The outer end of an aircraft's right wing is a separate piece that comes off for access to the elevon. Distances are outboard from the end of the wing panel, and forward from the trailing edge.

- Joint section: 165 mm chord, 18.6 mm thick inside the 1.4 mm skins. The space between the spars runs from 40 to 147 mm forward.
- Outer shape, set by the aerodynamics: it droops 15° from 27 mm outboard, turns steeply down at the end, and reaches 310 mm outboard.
- Elevon: its hinge line is 29 mm forward and it ends 3 mm short of the joint. A 2 mm steel pin stands 12 mm out of it. The elevon may grow by 2 mm in length.
- Beacon: 24 × 6 × 5 mm, on top, 38 mm outboard and 32 mm forward, with a thin lead from the panel.
- Air load: 20 N upward, about 140 mm outboard.
- Removable with a screwdriver, from below.
- 100 a year, light.

A hollow shape that droops and then turns down cannot leave a simple mould, and 100 a year would not pay for a complex one. Sintered PA12 makes it in one piece. The wall is 1.1 mm for lightness; the outer end is solid.

The air load bends the joint with 20 N × 0.14 m = 2.8 N m. A hollow spigot 30 mm long slides in between the two spars, with 0.1 mm to each skin at the joint. The panel grows thicker inboard and the spigot does not, so its inner end has at least 0.2 mm below it. With loose screws the tip could tilt up by 0.3 mm in 30 mm, or 0.6°, which is 3 mm at its outer end, before the spigot bears on both skins and carries the load by fit. Two tapping screws from below, 20 mm inboard, keep it in and hold it down on the lower skin, so they must be tight. Until the spigot bears, they take up to 20 N × 170 mm / 10 mm = 340 N, or 170 N each; on 7 mm of thread that is 3.5 MPa, which PA12 bears easily. They bite into 6 mm posts that run the full height of the spigot. The spigot opens into the tip, which lets the powder out and the beacon's lead through.

A 6 mm boss holds the elevon's pin in a 2.2 mm running hole. The pin enters 9 mm and the hole is 12.5 mm deep, so the elevon can grow without pushing on the tip. With the tip off, the pin is free. The beacon lies in a fitted pocket with its own floor.

The model, in FreeCAD:

```python
"""Wing tip right. Drawn with its drooped part lying flat, so the spigot slopes down at 15°.
The origin is at the trailing edge, 27 mm outboard of the joint."""

import math
import FreeCAD as App
import Part
from FreeCAD import Vector

BOND = 0.2  # the spigot's gap to each spar; no glue goes here
TAPPING_PILOT = 1.7
X, Y, Z = Vector(1, 0, 0), Vector(0, 1, 0), Vector(0, 0, 1)


def cos(angle):
    return math.cos(math.radians(angle))


def tan(angle):
    return math.tan(math.radians(angle))


def block(x0, x1, y0, y1, z0, z1):
    return Part.makeBox(x1 - x0, y1 - y0, z1 - z0, Vector(x0, y0, z0))


def rod(at, along, d, length):
    return Part.makeCylinder(d / 2, length, at, along)


def shift(x, y, z):
    return App.Placement(Vector(x, y, z), App.Rotation())


def placed(shape, frame):
    return shape.transformed(frame.toMatrix())


SKIN = 1.4
SEAM = 0.09  # half the glue line between the skins
ROOT_X = 426
PANEL_END = 830
KINK_X, KINK_R, DROOP = 857, 140, 15
CAP_X, CAP_R, CAP_ANGLE, CAP_DROP = 1118, 22, 75, 12  # the turned-down end
PANEL_LINES = [(ROOT_X, 0, 233, 19.5, 9), (KINK_X, 0, 161, 12, 5.5), (1128, -5, 102, 6.5, 3), (1170, -14, 78, 2, 1.5)]  # x along the drooped span
FOIL_POINTS = 30


def lines(x):
    """The row at x, on straight lines."""
    for a, b in zip(PANEL_LINES, PANEL_LINES[1:]):
        if x <= b[0]:
            break
    t = (x - a[0]) / (b[0] - a[0])
    return [p + t * (q - p) for p, q in zip(a[1:], b[1:])]


def inner_point(x, u, side):
    """(y, z) on the inner face of the upper (side 1) or lower (-1) skin; u runs from the leading edge, 0, to the trailing edge, 1."""
    rear, front, high, deep = lines(x)
    s = u * u
    y = front + (rear - front) * s
    foil = 2.969 * u - 1.26 * s - 3.516 * s ** 2 + 2.843 * s ** 3 - 1.036 * s ** 4  # NACA four-digit thickness
    z = foil * (high * (1 - s * s / 4) if side > 0 else deep * (1 + s * s))  # reflexed
    return y, side * (z + SEAM)


def skin_point(x, u, side, out=0.0):
    """The same, set out from the inner face by out, within the section."""
    (y, z), (yu, zu), (y0, z0), (y1, z1) = (inner_point(x + dx, u + du, side) for dx, du in ((0, 0), (0, 1e-4), (-0.05, 0), (0.05, 0)))
    nx, ny, nz = (yu - y) * (z1 - z0) - (zu - z) * (y1 - y0), 0.1 * (zu - z), 0.1 * (y - yu)
    step = side * out * math.hypot(nx, ny, nz) / (ny * ny + nz * nz)
    return y + step * ny * (u < 1), z + step * nz * (u > 0)


def skin_z(x, y, side, out=0.0):
    """Height of the skin over a point of the plan."""
    low, high = 0.0, 1.0
    for _ in range(22):
        u = (low + high) / 2
        at, z = skin_point(x, u, side, out)
        low, high = (u, high) if at > y else (low, u)
    return z


def spline(points, **options):
    curve = Part.BSplineCurve()
    curve.interpolate(Points=points, **options)
    return curve.toShape()


def foil_edge(x, side, out=0.0, end=1.0):
    steps = [k / FOIL_POINTS for k in range(FOIL_POINTS + 1)]
    return spline([Vector(x, *skin_point(x, u * end, side, out)) for u in steps], Parameters=steps)


def between_edges(a, b):
    """The outline between two curves that run the same way, closed by lines at their ends."""
    start = Part.makeLine(a.valueAt(a.FirstParameter), b.valueAt(b.FirstParameter))
    end = Part.makeLine(a.valueAt(a.LastParameter), b.valueAt(b.LastParameter))
    return Part.Wire([a, end, b, start])


def inner_plug(x, length, y0, y1, gap):
    """What fits between the skins at the panel's end from y0 to y1, drawn at x and extruded outboard."""
    count = max(4, round((y1 - y0) / 12))
    steps = [y0 + (y1 - y0) * k / count for k in range(count + 1)]
    lower, upper = (spline([Vector(x, y, skin_z(PANEL_END, y, s, -gap)) for y in steps]) for s in (-1, 1))
    return Part.Face(between_edges(lower, upper)).extrude(X * length)


PLY = 3
SPAR_T = 3
PLAY = 0.1
FOLD_MID = 155
TONGUE_W = 10
PANEL_SPAR_Y = FOLD_MID - TONGUE_W / 2 - SPAR_T
REAR_SPAR_Y = 37
TIP_PIN_L = 20
TIP_PIN_SEAT = 8
HINGE_Y = 29
HINGE_PIN = 2
BEACON_AT = (868, 32)
TIP_SCREWS = [(PANEL_END - 20, y) for y in (62, 122)]


def span_frame(x):
    """Carries the section at x along the span to its place on the drooped tip."""
    bend = KINK_R * tan(DROOP / 2)
    legs = [(KINK_X - bend - PANEL_END, 0), (math.radians(DROOP) * KINK_R, DROOP), ((CAP_X - KINK_X) / cos(DROOP) - bend, 0), (math.radians(CAP_ANGLE - DROOP) * CAP_R, CAP_ANGLE - DROOP), (1000, 0)]
    place, left = shift(PANEL_END, 0, 0), x - PANEL_END
    for length, turn in legs:
        run = min(left, length)
        if turn:
            r = length / math.radians(turn)
            place = place * App.Placement(Vector(0, 0, 0), App.Rotation(Y, turn * run / length), Vector(0, 0, -r))
        else:
            place = place * shift(run, 0, 0)
        left -= run
    return place * shift(-x, 0, 0)


TIP_END = round(KINK_X + (CAP_X - KINK_X) / cos(DROOP) + math.radians(CAP_ANGLE - DROOP) * CAP_R + CAP_DROP)
TIP_WALL, TIP_SPIGOT = 1.1, 30


def beacon_seat():
    x, y = BEACON_AT
    return span_frame(x) * App.Placement(Vector(x, y, skin_z(x, y, 1, SKIN)), App.Rotation(X, 8))


def tip_frame():
    """The tip is drawn lying flat; this droops it."""
    return App.Placement(Vector(KINK_X, 0, 0), App.Rotation(Y, DROOP))


def make_wing_tip():
    """Its spigot slides in between the panel's spars, and two screws from below hold it; with the tip off, the elevon comes off too."""
    flat = tip_frame().inverse()

    def loft(x0, x1, count, out, end):
        sections = []
        for k in range(count + 1):
            x = x0 + (x1 - x0) * k / count
            outline = between_edges(foil_edge(x, 1, out, end), foil_edge(x, -1, out, end))
            sections.append(placed(outline, flat * span_frame(x)))
        return Part.makeLoft(sections, True, False, False, 8)

    tip = loft(PANEL_END, TIP_END, 40, SKIN, 1)
    tip = tip.cut(loft(PANEL_END + 1.5, CAP_X, 36, SKIN - TIP_WALL, 0.98))

    spigot = inner_plug(PANEL_END - TIP_SPIGOT, TIP_SPIGOT + 1, REAR_SPAR_Y + PLY + BOND, PANEL_SPAR_Y - BOND, PLAY)
    hollow = inner_plug(PANEL_END - TIP_SPIGOT - 1, TIP_SPIGOT + 4, REAR_SPAR_Y + PLY + 3, PANEL_SPAR_Y - 3, 1.7)
    tip = tip.fuse(placed(spigot, flat)).removeSplitter()
    tip = tip.cut(placed(hollow, flat))

    for x, y in TIP_SCREWS:
        low, high = (skin_z(PANEL_END, y, s, -0.9) for s in (-1, 1))
        tip = tip.fuse(placed(rod(Vector(x, y, low), Z, 6, high - low), flat))
        tip = tip.cut(placed(rod(Vector(x, y, low - 2), Z, TAPPING_PILOT, 12), flat))

    pin, beacon = flat * shift(PANEL_END, HINGE_Y, 0), flat * beacon_seat()
    tip = tip.fuse(placed(rod(X, X, 6, TIP_PIN_L - TIP_PIN_SEAT + 1.5), pin))
    tip = tip.fuse(placed(block(-14, 14, -5, 5, -4.6, -0.6), beacon))
    tip = tip.cut(placed(rod(-X, X, HINGE_PIN + 0.2, TIP_PIN_L - TIP_PIN_SEAT + 1.5), pin))
    tip = tip.cut(placed(block(-12.1, 12.1, -3.1, 3.1, -3, 3), beacon))
    tip = tip.cut(placed(rod(Vector(0, 0, -2.8), Y, 2.6, 8), beacon))
    return tip.removeSplitter()


result = make_wing_tip()
Part.show(result)
```
